- This lid closes the battery bay on top of a survey drone's body, flush with the shell. 200 a year.
- Positions: stations in mm aft of the nose, x from the centre line, heights from the wing's chord plane.
- Opening: 151.2 mm wide, station 273.4 to 435.6, corner radius 14.6.
- The shell is 0.85 mm thick. Its outside is about 61 high on the centre line and 45 at x = ±75 at the front; 59 and 40 at the rear. The shell's tooling may be shared.
- A soft gasket carries the lid's rim.
- Two catches sit under the lid. Their 2 mm pins stand up through it at x = ±45 and slide from station 420 forward to 415.
- Stiffening rails are attached underneath.
- Loads: a 3.4 N spring pushes up at station 426; the squeezed gasket pushes up with about 6 N, spread round the rim; air suction adds up to 5 N.
- Sun to 50 °C.

The lid has to continue the shell's double curve, so it is formed from the same ASA sheet over the shell's own plug and then milled to outline. That gives a matching surface and 0.85 mm thickness without another forming tool. ASA also stands sunlight.

The outline is 150 x 161 mm with 14 mm corners, which leaves 0.6 mm all round in the opening. A drop of 16 to 19 mm from centre to side stiffens the sheet, and the rails below hold its edges down, so the 3.4 + 6 + 5 = 14.4 N of spring, gasket and suction, most of it spread out, need no thicker wall.

Each catch pin needs 2 + 5 = 7 mm of length. The slots are 8.5 x 3.2 mm, centred on the travel, so the pin has 0.75 mm to spare at each end and never stops against the thin sheet.

CAD program (CadQuery, mm):

```python
"""Main hatch. x runs along the span and z up from the chord plane; y points forward from the nose, so y = -station."""

import math
import cadquery as cq

TOP, BELLY = 1, -1
FAR = 200  # length of a cut that goes right through
SPAN, FIN_T = 2000, 2.5
ROOT, TIP = 170, SPAN / 2 - FIN_T
ROOT_LE, ROOT_TE, TIP_LE, TIP_TE = 270, 672, 727, 929
WEDGE, STRAIGHT, LAND = 0.085, 0.7, 0.3  # 10% aerofoil, straight behind 70% of the chord
CAMBER = 9  # reflexed; it runs out toward the tip, which gives the washout
BODY_WALL = 0.85
SEAM = 0.08
JOINT_GAP = 0.4
PLINTH = 10
ROW, CREST = 10, 0.31
BODY_ROWS = [
    (0, 881, 0, 60, 80), (2, 879, 0, 60, 80), (6, 875, 0, 59, 79), (12, 868, 0, 57, 77), (20, 858, 0, 55, 74),
    (30, 842, 0.05, 50, 68), (43, 820, 0.15, 43, 59), (62, 794, 0.3, 33, 47), (102, 766, 0.5, 23, 33),
    (151, 740, 0.7, 14, 21), (184, 720, 0.85, 8, 12), (209, 704, 0.95, 4, 6), (225, 692, 1, 2, 3), (238, 684, 1, 1, 1),
    (249, 677, 1, 0, 0), (257, 673, 1, 0, 0), (264, 671, 1, 0, 0), (ROOT_LE, ROOT_TE, 1, 0, 0)]
POD_TAPER = {TOP: 0.45, BELLY: 0.55}
MAIN_HATCH = (150, 274, 435, 14, 45)
CATCH_BACK = 15
CATCH_TRAVEL = 5
CATCH_SLOT = (8.5, 3.2)


def row(x):
    """Leading edge, trailing edge, share of aerofoil and pod heights at x: a smooth curve along the rows, straight on the panel."""
    x = abs(x)
    if x >= ROOT:
        f = (x - ROOT) / (TIP - ROOT)
        return ROOT_LE + f * (TIP_LE - ROOT_LE), ROOT_TE + f * (TIP_TE - ROOT_TE), 1, 0, 0
    rows = [BODY_ROWS[1], *BODY_ROWS, [2 * b - a for a, b in zip(*BODY_ROWS[-2:])]]
    k, f = int(x // ROW), x % ROW / ROW
    weights = ((1 - f) ** 3, 3 * f ** 3 - 6 * f * f + 4, -3 * f ** 3 + 3 * f * f + 3 * f + 1, f ** 3)
    return [sum(w * v for w, v in zip(weights, column)) / 6 for column in zip(*rows[k:k + 4])]


def station(x, t):
    """The station at the share t of the chord."""
    le, te = row(x)[:2]
    return le + t * (te - le)


def ordinate(x, t, side):
    """How far the inside of the skin stands from the chord plane at the share t of the chord."""
    le, te, share, above, below = row(x)
    v = min(t / STRAIGHT, 1)
    camber = CAMBER * min((TIP - abs(x)) / (TIP - ROOT), 1)
    foil = (1 - t) * ((te - le) * WEDGE * math.sqrt(v * (2 - v)) + side * camber * 27 / 4 * v * (1 - v) ** 2)
    u = abs(t - CREST) / (CREST if t < CREST else 1 - CREST)
    pod = math.sqrt(max(1 - u * u, 0)) if t < CREST else (1 - POD_TAPER[side] * u * u) * math.sqrt(max(1 - u ** 20, 0))
    return LAND + share * foil + (above if side == TOP else below) * pod


def height(x, s, side):
    """The same at station s."""
    le, te = row(x)[:2]
    return ordinate(x, min(max((s - le) / (te - le), 0), 1), side)


def slopes(x, s, side):
    return height(x + 0.5, s, side) - height(x - 0.5, s, side), height(x, s + 0.5, side) - height(x, s - 0.5, side)


def on_skin(x, s, side):
    """The plane that touches the skin there, with its z outward."""
    across, aft = slopes(x, s, side)
    normal, forward = cq.Vector(-across, aft, side), cq.Vector(0, 1, -side * aft)
    return cq.Plane(origin=(x, -s, side * height(x, s, side)), xDir=forward.cross(normal), normal=normal)


def aerofoil(x, side, out):
    """Points of half the section at x, from nose to tail, `out` outside the skin's inside."""
    n = 30
    shares = [min((k / n) ** 2 * (2.8 - 1.8 * k / n), 1) for k in range(n + 1)]
    line, inboard, outboard = (
        [cq.Vector(x, -station(x + dx, t), side * ordinate(x + dx, t, side)) for t in shares] for dx in (0, -0.5, 0.5))
    points = []
    for k, point in enumerate(line):
        along = (line[min(k + 1, n)] - line[k - 1]).normalized() if k else cq.Vector(0, 0, side)
        normal = cq.Vector(0, along.z, -along.y) * side
        points.append(point + normal * (out * math.hypot(1, (outboard[k] - inboard[k]).dot(normal))))
    points[-1] += cq.Vector(0, -0.8, -0.95 * side) * (out * abs(normal.z))  # bevel of the trailing edge
    return points


def half_section(points, side, foot):
    """A spline through the points, closed `foot` beyond the chord plane."""
    front, back = (
        cq.Vector(p.x, p.y + way * max(foot, 0) / 10, -side * foot) for p, way in ((points[0], 1), (points[-1], -1)))
    rim = [points[-1], back, front, points[0]]
    curve = cq.Edge.makeSpline(points, parameters=list(range(len(points))))
    return cq.Wire.assembleEdges([curve, *(cq.Edge.makeLine(a, b) for a, b in zip(rim, rim[1:]))])


def body_form(side, out, foot, reach):
    count = round(4 * reach / ROW)
    sections = [half_section(aerofoil(reach * (2 * k / count - 1), side, out), side, foot) for k in range(count + 1)]
    return cq.Workplane(obj=cq.Solid.makeLoft(sections))


def shell(side):
    return body_form(side, BODY_WALL, -SEAM, ROOT - JOINT_GAP).cut(body_form(side, 0, PLINTH, ROOT + ROW))


def hatch_plan(hatch):
    """A rounded rectangle on the centre line, drawn out upward."""
    width, front, back, radius = hatch[:4]
    return (
        cq.Workplane("XY", origin=(0, -(front + back) / 2, 0))
        .rect(width, back - front)
        .extrude(FAR)
        .edges("|Z")
        .fillet(radius)
    )


def catch_places(hatch):
    """Each catch lies on the inside of its hatch, with its origin at the lever and its y forward."""
    half = 8
    return [
        cq.Location(on_skin(way * hatch[4], hatch[2] - CATCH_BACK - half, TOP)) * cq.Location((0, -half, 0))
        for way in (1, -1)]


def lever_slots(hatch):
    lever = cq.Location((0, CATCH_TRAVEL / 2, BODY_WALL / 2))
    spots = [(place * lever).toTuple()[0] for place in catch_places(hatch)]
    return cq.Workplane("XY").pushPoints([(p[0], p[1]) for p in spots]).slot2D(*CATCH_SLOT, 90).extrude(FAR)


hatch = MAIN_HATCH

result = shell(TOP).intersect(hatch_plan(hatch)).cut(lever_slots(hatch))
```
